When a prosthetic knee swings straight, its head comes down on a cast bridge. Two small buffers, one on each side, should take the knock first. Then a solid land takes the load.

Each buffer has a pocket in the bridge: 6.2 × 10.2 mm, corners of 1 mm, 2.2 mm deep. Measured from the pocket's rim, the head comes to rest on the land at 0.4 mm. It should touch the buffer one degree of knee travel earlier, which is 0.4 mm higher. The head's face is flat there and covers all but the outermost 0.3 mm of the pocket.

This happens at every step for years, in a housing that may get damp. The buffer must not creep out of its pocket or be crushed. Two per leg, so 10,000 a year.

The head must meet the pad 0.8 mm above the rim, and the pocket is 2.2 mm deep, so the pad is 3 mm thick. The land stops the head after 0.4 mm. The pad is thus never squeezed by more than 0.4 / 3 = 13%, whatever the load.

Polyurethane hardly changes volume; it bulges sideways. The pad is therefore 5.6 × 9.6 mm, which leaves 0.3 mm all round. That gap holds about 21 mm³, as much as the squeeze displaces. A pad that filled its pocket would act almost like a solid block.

Hard TPU stands repeated knocks, and a polyether grade also stands damp. A polyester grade would slowly break down in it, so the order must name polyether. Injection moulding suits the number and gives the 1 mm corners directly. The plain block has no top or bottom to mix up, and it is bonded to the pocket's floor.

The part in build123d (millimetres):

```python
"""Extension pad. The origin is the middle of its underside, on the pocket's floor, 2.2 mm below the rim; z points up."""

import math
from build123d import *

def sin(degrees):
    return math.sin(math.radians(degrees))


def tan(degrees):
    return math.tan(math.radians(degrees))


def rounded(length, width, corner):
    """Corners of a rectangle about the origin."""
    return [(x * length / 2, y * width / 2, corner) for x, y in ((1, 1), (-1, 1), (-1, -1), (1, -1))]


PAD_THICK = 3
CUSHION_LENGTH = 5.6
CUSHION_WIDTH = 9.6


def path(corners, closed=True):
    """The lines and arcs through a list of corners."""
    edges, ends = [], []
    for before, corner, after in zip(corners[-1:] + corners, corners, corners[1:] + corners[:1]):
        p, size = Vector(*corner[:2]), corner[2] if len(corner) > 2 else 0
        if not size:
            ends.append((p, p, None))
            continue
        a, b = (Vector(*before[:2]) - p).normalized(), (Vector(*after[:2]) - p).normalized()
        half = a.get_angle(b) / 2
        first, last = (p + way * (size / tan(half) if size > 0 else -size) for way in (a, b))
        ends.append((first, last, Edge.make_three_point_arc(first, p + (a + b).normalized() * (size / sin(half) - size), last) if size > 0 else Edge.make_line(first, last)))
    for k in range(1, len(corners) + closed):
        corner, start, (end, _, turn) = corners[k % len(corners)], ends[k - 1][1], ends[k % len(corners)]
        chord = end - start
        if len(corner) > 3:
            sag = math.copysign(abs(corner[3]) - math.sqrt(max(corner[3] ** 2 - chord.length**2 / 4, 0)), corner[3])
            edges.append(Edge.make_three_point_arc(start, (start + end) / 2 + Vector(-chord.Y, chord.X).normalized() * sag, end))
        elif chord.length > 1e-6:
            edges.append(Edge.make_line(start, end))
        edges += [turn] if turn else []
    return edges


def outline(corners):
    face = Face(Wire(path(corners)))
    return face if face.normal_at().Z > 0 else -face


corners = rounded(CUSHION_LENGTH, CUSHION_WIDTH, 1)
thick = PAD_THICK

with BuildPart() as piece:
    extrude(outline(corners), thick)

result = piece.part
```
